On a therapy treadmill the belt slides over a plywood deck while a patient of up to 135 kg walks on it. This part is the sliding surface between the two.

- The deck is 818 mm wide and 1,483 mm long, with 10 mm corners.
- The belt is 560 mm wide, runs along the middle at up to 3.5 km/h, and its underside runs 2.5 mm above the deck.
- Eight M8 screws hold deck, this part and two side foot rails together. They stand 385 mm each side of the centre line, at 138, 538, 938 and 1,338 mm from the deck's front edge.
- The foot rails cover everything beyond 299 mm from the centre line.
- Low friction without oil, as patients walk in socks or shoes beside it.
- 24 a year.

Plywood alone would wear under the belt and drag. Acetal slides dry, takes up no water to speak of, and comes as flat sheet, so the laser cuts outline and holes in one run with no tool.

The sheet is 2 mm thick. That leaves 0.5 mm under the belt, which touches down only where a foot presses it. A foot of about 100 cm² under 1,324 N gives 0.13 MPa, which is little for acetal.

It covers the deck to within 2 mm of each side, 814 × 1,483 mm, and not just the belt's track. The foot rails then keep it down along both sides, with the eight screws that are there anyway. No screw head or glued edge lies in the belt's way.

Clamped under the rails in 9 mm holes, the sheet would have no room to grow. Warmed 20 K by the belt's friction, acetal gains 770 × 0.00011 × 20 = 1.7 mm between the two rows of screws and 2.6 mm along them, the plywood hardly anything, and such holes give 1 mm at most. The 0.7 mm left over would bow the 598 mm between the foot rails up by some 13 mm, and the belt runs only 0.5 mm above. So each screw has a steel ring round it, 24 mm across, bored 8.4 mm and 2.5 mm thick, that carries the foot rail 0.5 mm clear of the sheet. A narrower ring would sink into the plywood and let the rail clamp the sheet again. With thread locker and 3 N m a screw pulls with about 1.9 kN, which is 5 MPa under this ring. The foot rails' designer is asked for the eight rings, and for rubber pads of 3.5 mm instead of 3 mm under the rails' rear ends, as the rails lie 0.5 mm higher.

One front hole is 24.2 mm, the other front hole a slot of 24.2 × 32 mm across the belt. They hold the sheet at its front, so the belt pulls it taut. The other six are 32 mm, which leaves 4 mm all round their rings, and the farthest one shifts by 3.1 mm. The sheet is 2 mm short of the deck on each side because the ends of the motor hood stand only 1 mm beside the deck's front corners.

CAD program (FreeCAD, mm):

```python
"""Deck liner.

x runs across the belt from its centre line, y backward; the deck's front edge lies at y = -758, the sheet's underside at z = 0.
"""

import FreeCAD as App
import Part
from FreeCAD import Vector


def grid(xs, ys, z=0):
    return [(x, y, z) for x in xs for y in ys]


def oblong(u0, u1, v0, v1, r, depth):
    box = Part.makeBox(u1 - u0, v1 - v0, depth, Vector(u0, v0, 0))
    return box.makeFillet(r, [e for e in box.Edges if e.BoundBox.ZLength > depth / 2])


def holes(d, spots, depth):
    return [Part.makeCylinder(d / 2, depth, Vector(*at)) for at in spots]


def slot(length, width, at, depth):
    """A slot along x, length measured over its round ends."""
    x, y, z = at
    r = width / 2
    h = length / 2 - r
    a, b = Vector(x - h, y - r, z), Vector(x + h, y - r, z)
    c, d = Vector(x + h, y + r, z), Vector(x - h, y + r, z)
    wire = Part.Wire([
        Part.LineSegment(a, b).toShape(),
        Part.Arc(b, Vector(x + h + r, y, z), c).toShape(),
        Part.LineSegment(c, d).toShape(),
        Part.Arc(d, Vector(x - h - r, y, z), a).toShape(),
    ])
    return Part.Face(wire).extrude(Vector(0, 0, depth))


SIDE_SECTION = (50, 80, 4)
SIDE_X = 385
TREAD_HALF = SIDE_X + SIDE_SECTION[0] / 2
BUFFERS = grid((SIDE_X, -SIDE_X), (-620, -220, 180, 580))
DECK_ENDS = (-758, 725)
RING_D, RING_PLAY, GROWTH_PLAY = 24, 0.2, 8  # steel rings round the screws, 2.5 thick, carry the foot rails clear of the sheet


def make_deck_liner():
    fixed, guided = [at for at in BUFFERS if at[1] == BUFFERS[0][1]]  # the two front screws
    # held at its front, free to grow backward and to one side
    liner = oblong(3 - TREAD_HALF, TREAD_HALF - 3, *DECK_ENDS, 10, 2)
    cuts = holes(RING_D + RING_PLAY, [fixed], 2)
    cuts += holes(RING_D + GROWTH_PLAY, [at for at in BUFFERS if at not in (fixed, guided)], 2)
    cuts.append(slot(RING_D + GROWTH_PLAY, RING_D + RING_PLAY, guided, 2))
    return liner.cut(cuts)


result = make_deck_liner()
Part.show(result)
```
